Inside a webcam's barrel, heat must get from two chips to the metal tube. The processor gives 1 W and the image sensor 0.3 W.

Datum: the back face of the sensor board, on the barrel's centre line; z runs back, y up. The sensor's heat comes out at z = 0 and the processor's top face lies at z = 30.1 to 30.2, both on the centre line. Soft pads, 8 x 7 x 2 mm, 3 W/mK, go between and should be squeezed to about 1.5 mm.

The barrel has a 47.5 mm bore, bare aluminium inside, with a 2.2 mm hole in its wall at the very bottom, z = 11, for a 2 x 6 tapping screw. A folded flat cable fills the space from 9 mm above the centre line.

The main board's front face is at z = 31. A foam earthing pad, 3 x 3 x 3.1 mm, is stuck to it 12.5 mm below the centre line and must press on this part. 100,000 a year.

Everything this part touches lies at its two ends or along the bottom of the tube, so one constant section will do: a 6063 aluminium extrusion, sawn to length and drilled once.

The length is 27.1 mm. That leaves 3.0 to 3.1 mm for two pads, about 1.5 mm each, or 0.0015/(3 x 56e-6) = 9 K/W. The processor then runs about 9 K above the metal.

At the top is a block of 8 x 7 mm, the size of the pads, well below the cable. A stem 3.6 mm wide leads down. It is about 18 mm long with 98 mm² of section, so at 200 W/mK it adds about 1 K/W. Its end also covers the 3 mm earthing pad. At the foot a curved shoe, 26 mm wide and 1.8 thick, fits the bore and gives about 720 mm² of contact.

The screw's 1.6 mm hole goes 6 mm up through the shoe into the stem, with 1 mm of metal each side. Corners are rounded to 0.8 mm for the extrusion die.

The part in CadQuery (millimetres):

```python
"""Heat spreader. Here z = 0 is its front end, 1.55 mm behind the sensor board's back face; names that end in _AT are distances behind the webcam's front rim."""

import cadquery as cq

BARREL_D = 50
BARREL_BORE = 47.5
CATCH_PLAY = 0.1
PILOT_D = 1.6
BOARD_T = 1
SENSOR_BOARD_AT = 20
MAIN_BOARD_AT = 52
CHIP_H = 0.9
SPREADER_L, SPREADER_SCREW_AT, SPREADER_PILOT_L = 27.1, 32, 6
STEM_W, SHOE_W, SHOE_T, SPREADER_R = 3.6, 26, 1.8, 0.8
PAD_W = 8
PAD_H = 7
SPREADER_AT = (SENSOR_BOARD_AT + BOARD_T + MAIN_BOARD_AT + CATCH_PLAY - CHIP_H - SPREADER_L) / 2


def spreader_body():
    """A block between the two chips, on a stem; its shoe lies in the barrel's bare bore."""
    bore = BARREL_BORE / 2
    stem_h = bore - SHOE_T / 2
    shoe_side = cq.Workplane("XY").center(0, -BARREL_D / 2).rect(SHOE_W, BARREL_D).extrude(SPREADER_L)
    stem = cq.Workplane("XY").center(0, -stem_h / 2).rect(STEM_W, stem_h).extrude(SPREADER_L)
    pad = cq.Workplane("XY").rect(PAD_W, PAD_H).extrude(SPREADER_L)
    return (
        cq.Workplane("XY")
        .circle(bore)
        .circle(bore - SHOE_T)
        .extrude(SPREADER_L)
        .intersect(shoe_side)
        .union(stem)
        .union(pad)
        .edges("|Z")
        .fillet(SPREADER_R)
    )


spreader = (
    spreader_body()
    .copyWorkplane(cq.Workplane("XZ", origin=(0, -BARREL_BORE / 2, 0)))
    .pushPoints([(0, SPREADER_SCREW_AT - SPREADER_AT)])
    .hole(PILOT_D, SPREADER_PILOT_L)
)

result = spreader
```
